A floor scrubber's roller is drawn out sideways for rinsing. This removable end plate carries the bearing at that end.

Datum: the roller's axis, x forward, z up.
- It lies on a 4 mm steel frame with an 83 mm wide opening, round above the axis and open downward. The frame has M5 threads at (52, 32) and (−52, −14).
- The bearing housing sits on the outer face. It has a 34 mm spigot, 4 mm long, a 54 mm flange 6 mm thick, and two M4 × 10 screws at (±22, 0).
- A water tube's end with its 8.7 mm cap stands out at (35, 35).
- A swivelling caster needs the space ahead of x = 48 below z = 14. Above that, its space slants away to x = 62 at z = 26.
- The lower edge stays above z = −32 to clear the floor.
- If the roller catches near this end, the bearing takes up to 270 N.
- Cleaners remove it by hand, without tools, several times a week. Wet, with detergent.
- 200 a year.

The plate is flat, so it is laser cut from stainless sheet, which stands the water without a coating that handling would wear off. It is 4 mm thick: that matches the housing's spigot and gives the M4 screws 4 mm of thread.

A 34.3 mm hole centres the housing. Two thumb screws through 5.5 mm holes hold the plate to the frame. They lie on opposite sides of the axis, so the bearing's 270 N falls between them.

The front edge stands at x = 46, 2 mm short of the caster's space. Above z = 14 it slants out to x = 60 and forms an ear round the upper screw. The lower edge is at z = −29. The rear upper corner is cut off at a slant, and all corners have 3 mm radii for the hands.

A 10 mm hole passes over the water tube's cap, so the plate comes off without touching the tube. The edges are tumbled smooth after cutting.

The model, in CadQuery:

```python
"""Idler plate."""

import cadquery as cq

SHROUD_R = 43
SHROUD_T = 1.5
END_PLATE_T = 4
HEAD_LOW = -29
IDLER_SCREWS = [(52, 32), (-52, -14)]
SHROUD_FRONT = SHROUD_R + SHROUD_T
END_PLATE_EDGE = SHROUD_FRONT + 1.5
HOUSING_SPIGOT_D = 34
HOUSING_PCD = 44
DRIP_AT = (35, 35)
DRIP_D = 6
CLEARANCE = {3: 3.4, 4: 4.5, 5: 5.5, 6: 6.6, 10: 11}  # ISO 273 medium


def idler_outline():
    """Its front edge and the ear for the thumb screw clear the swivelling caster's space."""
    x, z = IDLER_SCREWS[0]
    top, reach, edge = SHROUD_FRONT + 6, x + 8, END_PLATE_EDGE
    return [(-reach, HEAD_LOW), (edge, HEAD_LOW), (edge, z - 18), (reach, z - 6), (reach, top), (-25, top), (-reach, 0)]


plate = (
    cq.Workplane("XZ")
    .polyline(idler_outline())
    .close()
    .extrude(END_PLATE_T)
    .edges("|Y")
    .fillet(3)
)

holes = (
    cq.Workplane("XZ")
    .circle((HOUSING_SPIGOT_D + 0.3) / 2)
    .pushPoints([(-HOUSING_PCD / 2, 0), (HOUSING_PCD / 2, 0)])
    .circle(4 / 2)
    .pushPoints(IDLER_SCREWS)
    .circle(CLEARANCE[5] / 2)
    .pushPoints([DRIP_AT])
    .circle((DRIP_D + 4) / 2)  # it passes over the drip tube's cap
    .extrude(END_PLATE_T)
)

result = plate.cut(holes)
```
